A small stand holds a screw presenter above a machine's deck. This is its bottom plate. It has to come off for service and go back to the same place. 300 a year, dry, indoors.

Datum: the middle of the stand (x to the right, y rearward).

- It lies flat on the deck, a 3 mm aluminium sheet, between two slide units 234 mm apart.
- Cross bars under the deck take four M5 screws at x ±79, y -84 and 111. They are turned from above.
- Two 5 mm dowels, 5 mm proud of the deck, at x ±50, y -84.
- Four round posts, 12 mm across, stand on it at x ±67, y ±132. Each has an M5 thread in its end, 11 mm deep.

Posts, shelf and presenter weigh 5 kg. A screwdriver bit presses on the presenter with up to 50 N, near y -104.

The deck is thin, so it is the cross bars that carry this plate, and the front posts stand 48 mm in front of one. Even 100 N, all on those two posts, makes only 4800 N mm there. On the 144 x 12 mm of laminate left beside the holes that is 1.4 MPa, which hardly stresses it. What matters is that it is flat and finds its place again. Phenolic laminate is flat as bought and needs no coat. It is milled on a vacuum table.

The plate is 176 x 294 mm. That takes in all the posts and leaves 4 mm of material outside the deck screws' counterbores.

Every screw passes through a clearance hole, so there is no thread in the laminate to wear out when the stand comes off. The post screws enter from below, and their heads must vanish or the plate would rock. An M5 head is itself up to 5 mm high, so a 5 mm counterbore that came out only 0.1 mm shallow could leave it proud. The four counterbores for the posts are therefore 5.5 mm deep. At 12 mm thick, 6.5 mm stay under the head, and a 16 mm screw then reaches 9.5 mm into the 11 mm thread.

The dowels enter a reamed hole at x 50 and a milled slot at x -50. Both are cut from below, 6 mm deep for dowels 5 mm proud, so the plate sits on the deck and not on the pins. Two round holes would leave no room for error in their spacing: a few hundredths of a millimetre, and the plate jams on its dowels or wears its holes. The slot runs along x, 8 mm long and 5.02 mm wide; the round hole places the plate and the slot keeps it square.

CAD program (FreeCAD, mm):

```python
"""Stand base."""

import FreeCAD as App
import Part
from FreeCAD import Vector

UP = Vector(0, 0, 1)
DOWN = Vector(0, 0, -1)


def both(size):
    return (-size, size)


def grid(xs, ys, z):
    """Every point that the given coordinates make."""
    return [Vector(x, y, z) for x in xs for y in ys]


CLEAR = {3: 3.4, 4: 4.5, 5: 5.5, 6: 6.6, 8: 9}
COUNTERBORE = {3: 6.2, 4: 7.5, 5: 9.5}
DOWEL = 5
LEAD_IN = 0.3
BAR_Y = (105, 410, 605)
SEAT_DOWEL_DEEP = 6
STAND_Y, STAND = 494, (176, 294, 12)
STAND_SCREWS = grid(both(79), [y - STAND_Y for y in BAR_Y[1:]], STAND[2])
STAND_DOWELS = grid(both(50), [BAR_Y[1] - STAND_Y], 0)
DOWEL_SLOT = (8, DOWEL + 0.02)  # long, wide: a slot on the left, a hole on the right
POSTS = grid(both(67), both(132), 0)
POST_HEAD_DEEP = 5.5  # an M5 head is up to 5 high, and must not stand proud


def drilled(points, normal, d, deep):
    """Cylinders that sink from the points against the normal."""
    return [Part.makeCylinder(d / 2, deep, p, -normal) for p in points]


def counterbored(points, normal, m, deep):
    return drilled(points, normal, CLEAR[m], deep) + drilled(points, normal, COUNTERBORE[m], m)


def reamed(points, normal, d, deep):
    """An H7 hole with a lead-in."""
    lead_ins = [Part.makeCone(d / 2 + LEAD_IN, d / 2, LEAD_IN, p, -normal) for p in points]
    return drilled(points, normal, d, deep) + lead_ins


def doweled(points, normal, deep):
    return reamed(points, normal, DOWEL, deep) + drilled(points, normal, DOWEL - 0.2, deep + 1)


def long_hole(at, length, width, deep):
    r = width / 2
    x = length / 2 - r
    edges = [
        Part.LineSegment(at + Vector(-x, -r, 0), at + Vector(x, -r, 0)).toShape(),
        Part.Arc(at + Vector(x, -r, 0), at + Vector(x + r, 0, 0), at + Vector(x, r, 0)).toShape(),
        Part.LineSegment(at + Vector(x, r, 0), at + Vector(-x, r, 0)).toShape(),
        Part.Arc(at + Vector(-x, r, 0), at + Vector(-x - r, 0, 0), at + Vector(-x, -r, 0)).toShape(),
    ]
    return Part.Face(Part.Wire(edges)).extrude(Vector(0, 0, deep))


def plate(size, radius):
    box = Part.makeBox(*size, Vector(-size[0] / 2, -size[1] / 2, 0))
    upright = [e for e in box.Edges if abs(e.CenterOfMass.z - size[2] / 2) < 0.01]
    return box.makeFillet(radius, upright)


part = plate(STAND, 2)
part = part.cut(counterbored(STAND_SCREWS, UP, 5, STAND[2]))
part = part.cut(drilled(POSTS, DOWN, CLEAR[5], STAND[2]))
part = part.cut(drilled(POSTS, DOWN, COUNTERBORE[5], POST_HEAD_DEEP))
part = part.cut(long_hole(STAND_DOWELS[0], *DOWEL_SLOT, SEAT_DOWEL_DEEP))
part = part.cut(doweled(STAND_DOWELS[1:], DOWN, SEAT_DOWEL_DEEP))

result = part.removeSplitter()
Part.show(result)
```
